- Upright plate inside a robot's torso. It holds the battery on its front face and a radio module on its rear, and ties the two sides together.
- Datum: the plate's middle; x across, y up.
- Sides: inner faces at x = ±27, 3 thick, with slots 3.25 wide and 7.25 high at y = ±18 and a hole for an M3 screw at y = 0.
- Battery holder: 41 wide, 76 high, centred at y = 4, with M3 holes on its centreline 54 apart; 104 g with its cells.
- Radio: board 25 x 18, two M3 holes 18 apart along x. Its screw heads come out on the front, so they must clear the holder.
- The battery's leads pass below y = -49.
- Mass counts. 200 a year.

Both loads hang on a plate that has to fit 3.25 mm slots, so I cut it from 3 mm acrylic by laser. Two tabs a side carry the weight, and a T-slot screw at mid height draws each side on.

The plate is 96 mm high and ends 1 mm above the room for the battery's leads.

The holder's screws use two of a centre row of nine holes, 9 mm apart; its 54 mm spacing is six pitches.

The radio's holes lie at y = -41. The holder ends at y = -34, so an M3 head of 5.6 mm clears it by 4 mm.

Four windows of 16 x 22 mm take out about 5 g. They stop at least 3.5 mm short of the T-slots and of the centre row.

The model, in CadQuery:

```python
"""Cell rack. Holds the battery on its front and the radio on its rear, and ties the torso's two sides together"""

import cadquery as cq

SHEET = 3
PLAY = 0.25                                 # tab in its slot, nut in its pocket
TAB, LEAD_IN = 7, 0.5
CORNER = 1
M3_HOLE = 3.2
M3_FLATS, M3_NUT = 5.5, 2.4
NUT_DEPTH, T_SLOT_DEPTH = 3.5, 9.5          # from the plate's edge
RELIEF = 0.6                                # radius at the root of each ledge that a nut bears on
BELLY_Z = 111
INSIDE = 54                                 # between the side plates
OUTSIDE_X = INSIDE / 2 + SHEET
RACK_Z = 107
RACK_HEIGHT = 96
RACK_TABS = 36
RACK_PITCH = 9
HOLDER_Z = BELLY_Z
MODULE_HOLES = 18
RADIO_Z = 66


def tabs(length, width):
    """A strip whose two ends are tabs, with a lead-in at each corner."""
    return cq.Workplane().box(length, width, SHEET).edges("|Z").chamfer(LEAD_IN)


def t_slot(screw=M3_HOLE, nut=M3_FLATS):
    """The way of an M3 screw from an edge at x = 0, and its nut's pocket; the ledges run out in a radius."""
    pocket = (
        cq.Workplane()
        .center(NUT_DEPTH + (M3_NUT + PLAY) / 2, 0)
        .box(M3_NUT + PLAY, nut + PLAY, SHEET)
    )
    reliefs = (
        cq.Workplane()
        .center(NUT_DEPTH + RELIEF, 0)
        .rarray(1, nut + PLAY, 1, 2)
        .circle(RELIEF)
        .extrude(SHEET / 2, both=True)
    )
    return cq.Workplane().box(2 * T_SLOT_DEPTH, screw, SHEET).union(pocket).union(reliefs)


def t_slot_pair(width):
    """A T-slot in each of two edges that lie width apart."""
    return t_slot().translate((-width / 2, 0, 0)).mirror("YZ", union=True)


strip = tabs(2 * OUTSIDE_X, TAB)
windows = (
    cq.Workplane()
    .pushPoints([(x, y) for x in (-13.5, 13.5) for y in (25, -18)])
    .box(16, 22, SHEET)
    .edges("|Z")
    .fillet(4)
)

rack = (
    cq.Workplane()
    .box(INSIDE, RACK_HEIGHT, SHEET)
    .edges("|Z")
    .fillet(CORNER)
    .union(strip.translate((0, RACK_TABS / 2, 0)))
    .union(strip.translate((0, -RACK_TABS / 2, 0)))
    .cut(t_slot_pair(INSIDE))
    .faces(">Z")
    .workplane(origin=(0, HOLDER_Z - RACK_Z, 0))
    .rarray(1, RACK_PITCH, 1, 9)
    .hole(M3_HOLE)
    .cut(windows)
    .faces(">Z")
    .workplane(origin=(0, RADIO_Z - RACK_Z, 0))
    .rarray(MODULE_HOLES, 1, 2, 1)
    .hole(M3_HOLE)
)

result = rack
```
